- Stops a toothed belt from running off the motor side of a small pulley.
- The motor shaft is 19 mm, with a 30 mm shoulder. The pulley, 37.06 mm outside, is drawn toward that shoulder by a screw in the shaft's end, and this part is clamped between them.
- The belt lines up with its other pulley when the small one stands 2 mm off the shoulder.
- The belt's back runs at 40.5 mm diameter. The belt floats 1.5 mm each way and may touch this part.
- The shaft's key ends 2.5 mm short of the pulley's face.
- Free room round the shaft: 80 mm diameter.
- Up to 5000 rpm, in a closed dry box.
- Quantity: 200 a year.

This is a washer with a belt guide for a rim. Its thickness follows from the belt's line: 2 mm. At 46 mm outside, the rim stands 2.8 mm above the belt's back, so a wandering belt meets a wall and cannot climb over it. A 1 mm chamfer on the belt side turns the edge of the belt back without cutting it.

The bore is 19.5 mm. That slides over the 19 mm shaft and still leaves a ring under the 30 mm shoulder for the clamping force. It needs no keyway, since the key stops short of it and friction between the clamped faces turns it with the pulley.

C45 bar suits a thin clamped ring that a belt rubs on. It is turned and parted off in one chucking, then blackened.

The part in build123d (millimetres):

```python
"""Pulley flange. It lies on the pulley's face at z = 0; the shaft's shoulder bears on it at z = 2."""

from build123d import *

EDGE = 1  # chamfer of the rim, on the belt side
MOTOR_SHAFT = 19
GUIDE_D = 46
GUIDE_T = 2


def corners(points):
    """(diameter, z) points of a turned outline, with a chamfer cut at each point that has a third number."""
    out = []
    for k, (d, z, *size) in enumerate(points):
        if not size:
            out.append((d, z))
            continue
        for other in (points[k - 1], points[(k + 1) % len(points)]):
            way = Vector(other[0] / 2 - d / 2, other[1] - z).normalized() * size[0]
            out.append((d + 2 * way.X, z + way.Y))
    return out


def half_section(*points):
    with BuildSketch(Plane.XZ) as section:
        Polygon(*[(d / 2, z) for d, z in corners(points)], align=None)
    return section.sketch


PULLEY_FLANGE_OUTSIDE = [(GUIDE_D, 0, EDGE), (GUIDE_D, GUIDE_T)]
PULLEY_FLANGE_INSIDE = [(MOTOR_SHAFT + 0.5, GUIDE_T), (MOTOR_SHAFT + 0.5, 0)]

with BuildPart() as flange:
    revolve(half_section(*PULLEY_FLANGE_OUTSIDE, *PULLEY_FLANGE_INSIDE), Axis.Z)

result = flange.part
```
